An operator steers a hanging clamp by a loop handle held well clear of the load. This part carries the loop out from the clamp's upright tube.

Zero is the middle of an upright mounting plate, 156 mm wide and 124 mm high. Its M10 nuts sit 62 mm to each side and 38 mm above and below the middle, and a spanner must reach them. The other end carries the loop's clamping block, 84 mm square, whose six M8 screw holes go right through it, all within a 60 mm square at its middle. The block's back face has its centre 346 mm out from the plate and 216 mm down, and lies square to the line between the two. Both ends are welded on all round.

The operator pushes or pulls with 200 N, up to 525 mm beyond the block. It should feel stiff. 120 a year, painted.

Stiffness in every direction, since the operator pushes every way, points to a square box tube. At most, 200 N acts about 0.95 m from the plate, or 190 N m. A 70 x 70 x 4 mm tube takes that at 190,000 / 20,600 = 9 MPa, so it hardly gives. S235 is enough.

The two end points are 408 mm apart on a line that falls at 32 degrees. I saw the upper end at 32 degrees, to lie flat on the upright plate, and the lower end square for the block.

The 70 mm width leaves about 18 mm between the tube and the M10 nuts for a spanner, and a 7 mm ledge round the tube on the 84 mm block for the weld. The plate closes the upper end, and the block leaves only its six M8 holes open at the lower one. A 10 mm hole in one side, 100 mm from the upper end, vents the tube during welding even if those are plugged to keep their threads clean.

The part in FreeCAD (millimetres):

```python
"""Handle arm. The origin is the middle of the plate's outer face; x runs down the slope to the block, and y points to the tube's underside."""

import FreeCAD as App
import Part
from FreeCAD import Vector
from math import radians, tan

HANDLE_TUBE, HANDLE_SLOPE, HANDLE_L, HANDLE_VENT = (70, 70, 4), 32, 408, (100, 10)  # the vent's place and size


def rounded_bar(w, h, radius, x, length):
    """A solid bar along x from x, centred on the axis, with its long edges rounded."""
    bar = Part.makeBox(length, w, h, Vector(x, -w / 2, -h / 2))
    long_edges = [e for e in bar.Edges if abs(e.tangentAt(e.FirstParameter).x) > 0.9]
    return bar.makeFillet(radius, long_edges)


def box_section(tube, x, length):
    """EN 10219 hollow section: outside corners of twice the wall."""
    w, h, wall = tube
    outer = rounded_bar(w, h, 2 * wall, x, length)
    inner = rounded_bar(w - 2 * wall, h - 2 * wall, wall, x, length)
    return outer.cut(inner)


def mitred_tube(tube, length, start, end):
    """A box tube along x from 0 to length on its axis; each end leans by its angle in the x-y plane."""
    reach = tube[0]
    lean = [reach * tan(radians(a)) for a in (start, end)]
    outline = Part.makePolygon([
        Vector(-lean[0], -reach, -reach),
        Vector(length - lean[1], -reach, -reach),
        Vector(length + lean[1], reach, -reach),
        Vector(lean[0], reach, -reach),
        Vector(-lean[0], -reach, -reach),
    ])
    mitres = Part.Face(outline).extrude(Vector(0, 0, 2 * reach))
    return box_section(tube, -reach, length + 2 * reach).common(mitres)


part = mitred_tube(HANDLE_TUBE, HANDLE_L, HANDLE_SLOPE, 0)
vent = Part.makeCylinder(
    HANDLE_VENT[1] / 2,
    2 * HANDLE_TUBE[2],
    Vector(HANDLE_VENT[0], 0, HANDLE_TUBE[1] / 2),
    Vector(0, 0, -1),
)

result = part.cut(vent)
Part.show(result)
```
